Something has to hold the upper bearing's outer ring down in the hub of an arm's elbow joint. Zero is that bearing's top face, on the joint's axis.

The bearing is 37 mm outside; its outer ring may be pressed from a diameter of 33.5 outward. The hub's face lies 0.3 mm below zero and has four M3 threads on a 45 mm circle, 6 mm deep. The hub stands in a 53 mm bore of the link that it carries, and you turn with both.

A still pulley sits above: its 28.5 mm neck passes through you, and its 43 mm rim starts 5 mm above zero. Nothing of yours, screws included, may touch it. The arm beyond the joint tilts it with about 15 N m.

Vacuum, traces of etch gas, up to 80 °C. 150 a year.

Five millimetres under the pulley's rim decide the shape. The ring is 3 mm thick with countersunk M3 screws, so everything ends 2 mm below the rim. A normal cap head on the same ring would stand 6 mm high and strike it.

The bore is 33.5 mm, so the ring presses on the bearing's outer ring only, and clears the pulley's neck by 2.5 mm. The outside is 52.5 mm, which leaves 0.25 mm a side in the link's bore and just enough metal round the countersinks.

The ring rests on the bearing and not on the hub, 0.3 mm lower, so the screws' whole pull clamps the bearing. Across the 45 mm circle, 15 N m puts about 330 N on the worst screw, little for an M3.

304 stands the gas without a coating. The ring is turned and parted from hollow bar, drilled, countersunk and passivated.

CAD program (OpenSCAD, mm):

```openscad
// Elbow clamp ring.

$fn = 180;
eps = 0.01;

CLEAR = 3.4;  // M3
SUNK_HEAD = 2.24;  // ISO 10642: head over thread
LEAD = 0.5;  // lead-in chamfer
BURR = 0.2;
B6805_LIP = 33.5;  // bears on the outer ring
ELBOW_SPIGOT = 53;
ELBOW_RING_PCD = 45;
RING_T = 3;

d = ELBOW_SPIGOT - LEAD;

module circle_of(pcd, count, start = 0) {
    for (k = [0 : count - 1])
        rotate(start + 360 * k / count)
            translate([pcd / 2, 0, 0])
                children();
}

module drill(d, depth) {
    translate([0, 0, -depth - eps])
        cylinder(d = d, h = depth + 2 * eps);
}

module countersink(m, depth) {
    head = (SUNK_HEAD - 1) * m / 2;
    translate([0, 0, -head])
        cylinder(r1 = m / 2, r2 = SUNK_HEAD * m / 2 + eps, h = head + eps);
    drill(CLEAR, depth);
}

module spacer(d, bore, height) {
    ri = bore / 2;
    ro = d / 2;
    rotate_extrude()
        polygon([
            [ri + BURR, 0],
            [ro - BURR, 0],
            [ro, BURR],
            [ro, height - BURR],
            [ro - BURR, height],
            [ri + BURR, height],
            [ri, height - BURR],
            [ri, BURR]
        ]);
}

difference() {
    spacer(d, B6805_LIP, RING_T);
    translate([0, 0, RING_T])
        circle_of(ELBOW_RING_PCD, 4, 45)
            countersink(3, RING_T);
}
```
